Two upright cheeks carry a drone's landing legs. This part joins them crosswise near each leg, to keep them parallel and square.

- Cheeks: 2 mm thick, inner faces 26 mm apart.
- Each cheek has two slots in line, centres 40 mm apart. A slot is 9.6 × 2.2 mm overall, with fully round ends. Datum: midway between the slots.
- Nothing may stand out beyond the cheeks' outer faces.
- A 5 mm post crosses between the cheeks, its axis 5.3 mm above the slots' mid-plane.
- Free length: 34 mm either way from the datum.
- The cheeks are drawn together by other screws; landing loads pass through them, not through this part.
- As light as practical. 600 a year.

The strip only keeps the cheeks square, so it is routed from 2 mm phenolic laminate. This fits the 2.2 mm slots and passes under the post with 1.8 mm to spare.

Four tabs, 8 mm wide, do the locating. Their corners meet the slots' round ends with about 0.16 mm on each side. Over the tabs the strip measures 30 mm, flush with the cheeks' outer faces. Between them it is 25.8 mm wide, so that it can't hold the cheeks apart. Small round reliefs at the tabs' roots let the shoulders come up square, which a round cutter couldn't leave otherwise.

At 56 mm long it runs 4 mm past the tabs. Six cross slots of 18 × 3 mm lighten it, with 6 mm of material left between them.

CAD program (CadQuery, mm):

```python
"""Bridge web. z = 0 is its lower face; the datum, in the slots' mid-plane, lies at z = 1."""

import cadquery as cq

PLATE_T = 2
TAB, TAB_PLAY, TAB_RELIEF = 8, 0.2, 1.3  # the play outlasts the sheet's tolerance of 0.1
SPAN = 26  # between the cheeks' inner faces
BRIDGE_WEB_L = 56
BRIDGE_WEB_SLOTS = 6
BRIDGE_WEB_PITCH = 9
WEB_TAB_X, WEB_SLOT_L, WEB_SLOT_W = 20, 18, 3
length = BRIDGE_WEB_L
slots = BRIDGE_WEB_SLOTS
pitch = BRIDGE_WEB_PITCH

edge_y = (SPAN - TAB_PLAY) / 2
tip_y = SPAN / 2 + PLATE_T

# upper half of the outline, with a round relief on each side of a tab
outline = cq.Workplane("XY").moveTo(-length / 2, 0).lineTo(-length / 2, edge_y)
for x in (-WEB_TAB_X, WEB_TAB_X):
    left, right = x - TAB / 2, x + TAB / 2
    outline = (
        outline.lineTo(left - 2 * TAB_RELIEF, edge_y)
        .threePointArc((left - TAB_RELIEF, edge_y - TAB_RELIEF), (left, edge_y))
        .lineTo(left, tip_y)
        .lineTo(right, tip_y)
        .lineTo(right, edge_y)
        .threePointArc((right + TAB_RELIEF, edge_y - TAB_RELIEF), (right + 2 * TAB_RELIEF, edge_y))
    )
strip = outline.lineTo(length / 2, edge_y).lineTo(length / 2, 0).mirrorX().extrude(PLATE_T)

slot_cutters = (
    cq.Workplane("XY")
    .rarray(pitch, 1, slots, 1)
    .slot2D(WEB_SLOT_L, WEB_SLOT_W, 90)
    .extrude(PLATE_T)
)

result = strip.cut(slot_cutters)
```
